- Stands between two coils of different phases that share a stator slot; up to 560 V lies between them.
- Datum: motor axis for radii, middle of the 70 mm long stator iron for lengths.
- The coils fill the slot from radius 22 to 29.3 and leave a straight gap 2 mm wide between them.
- The gap is bounded by a wedge at radius 21.95 and by the lined slot floor at radius 29.35.
- The coils' heads reach 7.8 mm beyond the iron at each end. A circuit board lies 12 mm beyond it at the rear.
- Fitted endwise after winding, then varnished in place.
- No load; about 135 °C at full output.
- 18,000 a year.

The 2 mm gap already parts the coils, but a loose turn could bridge it. A plain strip on edge stops that.

It is 7.4 mm wide, the full distance from wedge to floor, so no wire can pass above or below. At 85.6 mm it ends level with the coils' heads, where the two phases are still side by side, and stays 4.2 mm short of the board. Corners of 0.5 mm radius keep it from catching on the way in.

With 0.5 mm of thickness it is stiff enough to be pushed through a 70 mm slot, and it has 0.75 mm free on each side. Varnish fixes it there.

It is cut from PET sheet on a steel-rule die, with no folds. PET's usual limit is about 130 °C, slightly under the stated temperature, so its ageing must be tested or a class F sheet used.

The model, in CadQuery:

```python
"""Phase separator. Stands between the two coils of a slot, from the wedge to the floor, and over the coils' heads.

Drawn flat: x runs along the motor's axis from the middle of the iron, y points outward from radius 25.65, z is the thickness.
"""

import cadquery as cq

LEAD_IN = 0.5
SHEET, SHEETS = 0.5, 140
STACK = SHEET * SHEETS
SLOT_FLOOR = 29.6
LINER_T = 0.25
SEPARATOR_T = 0.5
BRIDGE_H = 4.2
COIL_FROM = 22
COIL_HEAD = 3.6
WEDGE_TOP, SEPARATOR_L = COIL_FROM - 0.05, STACK + 2 * (BRIDGE_H + COIL_HEAD)
SEPARATOR_W = SLOT_FLOOR - LINER_T - WEDGE_TOP

separator = (
    cq.Workplane("XY")
    .rect(SEPARATOR_L, SEPARATOR_W)
    .extrude(SEPARATOR_T)
    .edges("|Z")
    .fillet(LEAD_IN)
)

result = separator
```
